Eight wires are punched down into this insulating block in a keystone jack. Datum: underside of the circuit board, at the centre of the wire rows; X forward, Y sideways, depth downward, mm.

- Forks hang from the board at X ±1.9 and ±5.7, Y ±6: 0.4 thick, 3.0 wide, tapering from depth 5.1 to 1.6 wide at 11.6. Their tines open by 0.16 each at the wire.
- Wires run along Y and stop at depth 7.7. A 6.5 cable lies between the rows, axis at depth 7.6.
- Board holes: 1.6 diameter at X 8.2 and −7.9, Y ±6.3; board 1.0 thick.
- Housing: 15.7 wide at its open rear (X −9.6), 0.5° draft, front at X 9.8, rim at depth 6.5. Side notches: X −7.2 to −4.6, Y 8.25, from the rim up to depth 3.8.
- A removable cap has beads at X 0, Y ±7.95, depth 10.1.
- Rear screen: 0.2 thick, inner face at X −9.65; windows 2.1 wide at Y ±4.6, lower edge at depth 1.25.

V-0; 1,000,000 a year.

The towers take tool blows, so I choose PC V0, injection-moulded in two plates with core blades for the fork pockets.

Each row has five towers with four slots between them, 0.8 mm wide at the floor and with V mouths. Each pocket is a funnel: wide at the board to find the fork, close around its base, then with about 0.27 mm beside each tine at the wire, more than the 0.16 mm it opens.

A channel 7.2 mm wide takes the cable. The ledge stays 0.1 mm clear of the housing's rim, so blows do not land there.

Four 1.5 mm pegs pass through the board and are heat-staked to 2.1 mm heads. The rear two stand at X −8.2, 0.3 mm behind the brief's board holes: at X −7.9 they would overhang the mouths of the rear fork pockets by 0.2 mm, which traps the core blades, and foul the forks by about 0.04 mm as the block goes on. At X −8.2 they clear the mouths by 0.1 mm and the forks by 0.25 mm, as the front two do. I ask the board's designer to move the two rear holes back 0.3 mm, to X −8.2; without that the pegs do not enter them. Two side barbs, ramped forward and steep behind, snap into the housing's notches. Two rear barbs hold the screen.

On each middle tower a bar with ramps on both faces lets the cap's bead snap on and pull off again.

The part in FreeCAD (millimetres):

```python
"""IDC block, drawn in the jack's axes: z points up and the near side is -y.

The brief's datum lies at x = -22.5, z = 13.6, so a depth is 13.6 - z.
"""

import math

import FreeCAD as App
import Part
from FreeCAD import Vector

GAP = 0.05
DRAFT = 0.5
NOSE_END = -12.7
REAR = -32.1
RIM = 7
BOARD_Z = 13.6
BOARD_T = 1
PEG_PLAY = 0.1
STAKE_XS, STAKE_Y, STAKE_HOLE, STAKE_D, STAKE_H = (-14.3, -30.7), 6.3, 1.6, 2.1, 0.4  # the pegs clear the fork pockets' mouths by 0.1
ROW_Y, ROW_X, ROW_L, PITCH = 6, -22.5, 15.8, 3.8
SLOT_XS = [ROW_X + (1.5 - n) * PITCH for n in range(4)]
TOWER_Y, TOWER_Z, TOWER_R, SLOT_W, SLOT_Z = (4.3, 8.3), 0.3, 1.1, 0.8, 5.9
LEDGE_Y, CHANNEL_W, CHANNEL_Z = 8.8, 7.2, 10.3
BLOCK_W, BARB_X, BARB_Y, BARB_H = 15.2, (-29.5, -27.3), 8.2, 2.6
BACK_BARB_W, BACK_BARB_H, BACK_BARB_X, BACK_BARB_Y, BACK_BARB_Z = 1.6, 1.2, -32.5, 4.6, 12.4
FORK_T = 0.4
FORK_W = 3
FORK_TIP = 2
DETENT_W, DETENT_Y, DETENT_Z = 1.5, 7.85, 3.5
SIDE = "XZ"  # side outlines are (x, z); its offsets run toward the near side
ROTATIONS = {
    "XY": App.Rotation(),
    "XZ": App.Rotation(Vector(1, 0, 0), 90),
    "YZ": App.Rotation(Vector(1, 1, 1), 120),
}


def across(width, middle=0):
    return middle - width / 2, middle + width / 2


def prism(plane, points, start, end):
    """An outline extruded between two offsets of its plane."""
    outline = Part.makePolygon([Vector(u, v, start) for u, v in points + points[:1]])
    solid = Part.Face(outline).extrude(Vector(0, 0, end - start))
    solid.Placement = App.Placement(Vector(), ROTATIONS[plane])
    return solid


def pad(xs, ys, start, end, taper=0):
    """A rectangle xs x ys extruded between two heights; with taper it narrows toward the end."""
    inset = abs(end - start) * math.tan(math.radians(taper))
    (bottom, a), (top, b) = sorted([(start, 0), (end, inset)])
    x0, x1 = sorted(xs)
    y0, y1 = sorted(ys)
    # A wedge rises along y, so it is drawn lying down and then stood up
    wedge = Part.makeWedge(x0 + a, bottom, -y1 + a, -y1 + b, x0 + b,
                           x1 - a, top, -y0 - a, -y0 - b, x1 - b)
    return wedge.rotated(Vector(), Vector(1, 0, 0), 90)


def block_channels():
    """The cable's channel, and a recess under the back barbs."""
    channel = pad((REAR - 1, 0), across(CHANNEL_W), SLOT_Z, CHANNEL_Z, DRAFT)
    recess = pad((REAR - 2, REAR + 0.3), across(2 * BACK_BARB_Y + BACK_BARB_W + 0.2), SLOT_Z, BACK_BARB_Z, DRAFT)
    return channel.fuse(recess)


def block_pockets():
    """Near half: a pocket for each fork, and the groove behind the bar that holds the cap; its ramp lets the cap go."""
    # A funnel leads the fork in; the pocket fits its base and leaves its tines room to open
    sections = []
    for z, width, thickness in ((BOARD_Z, 0.3, 1.2), (BOARD_Z - 1, 0.2, 0.6), (RIM + 1, 0.1, 0.5), (RIM - 0.5, -0.1, 0.25), (FORK_TIP - 0.1, -0.2, 0.15)):
        x, y = (FORK_W + width) / 2, (FORK_T + thickness) / 2
        sections.append(Part.makePolygon([Vector(-x, -y, z), Vector(x, -y, z), Vector(x, y, z), Vector(-x, y, z), Vector(-x, -y, z)]))
    pocket = Part.makeLoft(sections, True, True)
    pockets = [prism("YZ", [(GAP - DETENT_Y, RIM), (-DETENT_Y, DETENT_Z + 0.1), (-TOWER_Y[1], DETENT_Z - 0.35), (-LEDGE_Y - 1, DETENT_Z - 0.35),
                            (-LEDGE_Y - 1, RIM)], *across(DETENT_W, ROW_X))]
    for x in SLOT_XS:
        pockets.append(pocket.translated(Vector(x, -ROW_Y, 0)))
    return pockets


staked = True

row = across(ROW_L, ROW_X)
slots = [row[1] + SLOT_W / 2, *SLOT_XS, row[0] - SLOT_W / 2]

# Near half: five towers with rounded tops and V mouths between them
towers = []
for front, back in zip(slots, slots[1:]):
    tower = pad((back + SLOT_W / 2, front - SLOT_W / 2), [-y for y in TOWER_Y], SLOT_Z, TOWER_Z, DRAFT)
    edges = [e for e in tower.Edges if e.BoundBox.ZMax < TOWER_Z + 0.01 and e.BoundBox.YLength < 0.01]
    towers.append(tower.makeFillet(TOWER_R, edges))
block = towers[0].multiFuse(towers[1:])
for x in SLOT_XS:
    block = block.cut(prism(SIDE, [(x - 1, TOWER_Z), (x + 1, TOWER_Z), (x, TOWER_Z + 1.8)], 0, LEDGE_Y))

# Ledge and base, with the cable channel
block = block.fuse(pad(row, (-LEDGE_Y, 0), SLOT_Z, RIM))
block = block.fuse(pad((REAR + 0.1, NOSE_END - 0.2), across(BLOCK_W), RIM, BOARD_Z, DRAFT))
block = block.cut(block_channels())
for pocket in block_pockets():
    block = block.cut(pocket)

# Groove and ramp that lead the cap's bead over the bar
block = block.cut(
    prism("YZ", [(-DETENT_Y, TOWER_Z), (-DETENT_Y, DETENT_Z - 1.4), (-TOWER_Y[1], DETENT_Z - 0.6), (-TOWER_Y[1], TOWER_Z)],
          *across(DETENT_W, ROW_X))
)

# Coring, the barb that snaps into the housing, and the back barb for the rear screen
block = block.cut(pad((REAR + 1.3, NOSE_END - 1.4), across(CHANNEL_W + 1), BOARD_Z, CHANNEL_Z + 1.3, DRAFT))
block = block.fuse(
    prism("XY", [(BARB_X[0], 0.1 - BLOCK_W / 2), (BARB_X[0], -BARB_Y), (BARB_X[0] + 0.5, -BARB_Y), (BARB_X[1], 0.1 - BLOCK_W / 2)],
          RIM, RIM + BARB_H)
)
block = block.fuse(
    prism(SIDE, [(REAR + 0.2, BACK_BARB_Z), (BACK_BARB_X, BACK_BARB_Z), (BACK_BARB_X, BACK_BARB_Z + 0.3), (REAR + 0.2, BACK_BARB_Z + BACK_BARB_H)],
          *across(BACK_BARB_W, BACK_BARB_Y))
)

# Pegs, heat-staked over the board
peg = STAKE_HOLE - PEG_PLAY
head = STAKE_D if staked else peg
for x in STAKE_XS:
    block = block.fuse(Part.makeCylinder(peg / 2, BOARD_T, Vector(x, -STAKE_Y, BOARD_Z)))
    block = block.fuse(Part.makeCylinder(head / 2, STAKE_H * (STAKE_D / head) ** 2, Vector(x, -STAKE_Y, BOARD_Z + BOARD_T)))

# Keep the near half and mirror it
far_half = Part.makeBox(100, 100, 100, Vector(-50, 0, -50))
block = block.cut(far_half)
result = block.fuse(block.mirror(Vector(), Vector(0, 1, 0))).removeSplitter()
Part.show(result)
```
